Each of four tine bars on a harvester's reel is a 20 mm tube that must be turned back once per revolution, so that its tines keep pointing down. Design the lever that joins the bar's end to a 12 mm pin, parallel to the bar and 55 mm below it, by which a ring guides it. Measured from the end of the bar, a collar begins 13.7 mm in and the ring's face is 10 mm beyond. Tangled crop can load the bar with 10 N m, everything is wet and dusty, and 1,600 are needed in a year.

At 55 mm, the 10 N m becomes 180 N on the pin, so a flat lever is ample. The harder part is gripping a thin bar without letting it slip.

I lock it with a 4 mm hardened dowel pressed in crosswise, through lever and bar. Each of its two shear faces carries 10,000 / 20 = 500 N, or 40 MPa. The dowel decides the thickness: in 8 mm plate its hole leaves 2 mm on each side, and the lever still fits between collar and ring. The lever's head is 34 mm wide, so a 32 mm dowel does not stick out where straw could hang on it.

The outline tapers from that head to 26 mm round the pin, with about 7 mm of material round both holes. Even across the drilled head, bending reaches only about 16 MPa, so S235 will do. It is cut by laser, with the dowel's hole drilled and reamed to 3.98 mm for the press fit.

The part in CadQuery (millimetres):

```python
"""Bar crank. y = 0 is the lever's outer face, 3 mm in from the bar's end; y runs inward along the bar, away from the ring."""

import math
import cadquery as cq

PIN_HOLE = 3.98
PLATE_T = 8
ECCENTRIC = 55
TINE_BAR_D = 20


def make_bar_crank():
    r_bar, r_pin = 17, 13
    s = (r_bar - r_pin) / ECCENTRIC
    c = math.sqrt(1 - s**2)
    crank = (
        cq.Workplane("XZ")
        .moveTo(r_bar * c, -r_bar * s)
        .threePointArc((0, r_bar), (-r_bar * c, -r_bar * s))
        .lineTo(-r_pin * c, -ECCENTRIC - r_pin * s)
        .threePointArc((0, -ECCENTRIC - r_pin), (r_pin * c, -ECCENTRIC - r_pin * s))
        .close()
        .moveTo(0, 0)
        .circle((TINE_BAR_D + 0.1) / 2)
        .moveTo(0, -ECCENTRIC)
        .circle(12.2 / 2)
        .extrude(-PLATE_T)
    )
    pin_hole = cq.Workplane("YZ").center(PLATE_T / 2, 0).circle(PIN_HOLE / 2).extrude(18, both=True)
    return crank.cut(pin_hole)


result = make_bar_crank()
```
